This is the lower plate of a small robot gripper; it clamps a servo against a 3 mm collar above and carries two jaws that turn 0.2 mm below it, so nothing may stand out underneath. From the servo's middle, with x forward, the 22.6 x 12 mm case passes down through the plate, two upright pieces 12 mm long pass through beside it out to y = ±9.1 mm, four M3 x 8 screws come down through the collar at (±13.8, ±8.5), and the jaws' M3 screws turn at (23.5, ±9) with their heads on top, ahead of the collar's edge at x = 17. The servo's ears hold the plates 2.5 mm apart, two 3 mm screws lie crosswise in that gap at x = 0, and forearms leave 26.4 mm of width; 2,000 a year.

Laser-cut 3 mm cast acrylic suits a flat plate of which over a third is openings.

It is 25 mm wide, to pass between the forearms, which leaves rails 3.3 mm wide beside the upright pieces. It runs 27 mm forward, 10 mm past the collar, so that the jaw screws' heads have free space above them.

The clamp screws form threads in 2.6 mm holes. Of their 8 mm, 5.5 mm is used by collar and gap, so they end 0.5 mm short of the underside and the jaws pass freely. The jaw screws run in 3.2 mm holes, with 1.9 mm of wall to the front and side edges. No edge of the plate is thinner, and a hard knock on a jaw may break it.

A 3 mm screw does not fit a 2.5 mm gap. The laser therefore engraves a groove 2 mm wide and 0.3 mm deep across each rail; a like groove in the collar makes 3.1 mm.

The part in FreeCAD (millimetres):

```python
"""Gripper plate. The origin is the servo's middle, on the plate's underside; forward, toward the jaws, is -x here."""

import FreeCAD as App
import Part
from FreeCAD import Vector

T = 3.0  # cast acrylic sheet, bought between 2.9 and 3.1
PLAY = 0.2  # on each side of the servo's case, and in all along and across the two upright pieces
RUN_D = 3.2  # an M3 screw passes or runs here
BITE_D = 2.6  # an M3 clamp screw forms its own thread here, which grips it
CORNER_R = 3.0
SERVO_L = 22.6
SERVO_W = 12.0
OPENING_L, OPENING_W = SERVO_L + 2 * PLAY, SERVO_W + 2 * PLAY
GRIP_W, GRIP_COLLAR_L, GRIP_NOSE = 25.0, 34.0, 27.0
GRIP_SCREWS = (27.6, 17.0)
WRIST_L = 12.0
GROOVE_W, GROOVE_DEPTH = 2.0, 0.3  # engraved in collar and plate, so that the wrist screws pass between them
JAW_X = -23.5
MODULE = 1.5
TEETH = 12
JAW_Y = MODULE * TEETH / 2
WRIST_Y = (SERVO_W + PLAY) / 2  # from the servo's middle to each wrist piece, which is one of the two upright pieces


def centred_box(length, width, height, z=0):
    return Part.makeBox(length, width, height, Vector(-length / 2, -width / 2, z))


def holes(diameter, *places):
    return [Part.makeCylinder(diameter / 2, T, Vector(x, y, 0)) for x, y in places]


def grip_cutouts(screw_d):
    """The opening for the gripper's servo and wrist pieces, and the four clamp screws' holes."""
    x, y = GRIP_SCREWS[0] / 2, GRIP_SCREWS[1] / 2
    opening = centred_box(OPENING_L, OPENING_W, T)
    wrist = centred_box(WRIST_L + PLAY, 2 * (WRIST_Y + T) + PLAY, T)
    return [opening.fuse(wrist)] + holes(screw_d, (-x, -y), (-x, y), (x, -y), (x, y))


def wrist_grooves():
    """Across the two rails beside the wrist pieces."""
    return centred_box(GROOVE_W, GRIP_W, GROOVE_DEPTH, T - GROOVE_DEPTH)


plate = Part.makeBox(GRIP_NOSE + GRIP_COLLAR_L / 2, GRIP_W, T, Vector(-GRIP_NOSE, -GRIP_W / 2, 0))
plate = plate.makeFillet(CORNER_R, [e for e in plate.Edges if e.BoundBox.ZLength > T / 2])
for cutout in grip_cutouts(BITE_D) + holes(RUN_D, (JAW_X, -JAW_Y), (JAW_X, JAW_Y)):
    plate = plate.cut(cutout)
plate = plate.cut(wrist_grooves())

result = plate.removeSplitter()
Part.show(result)
```
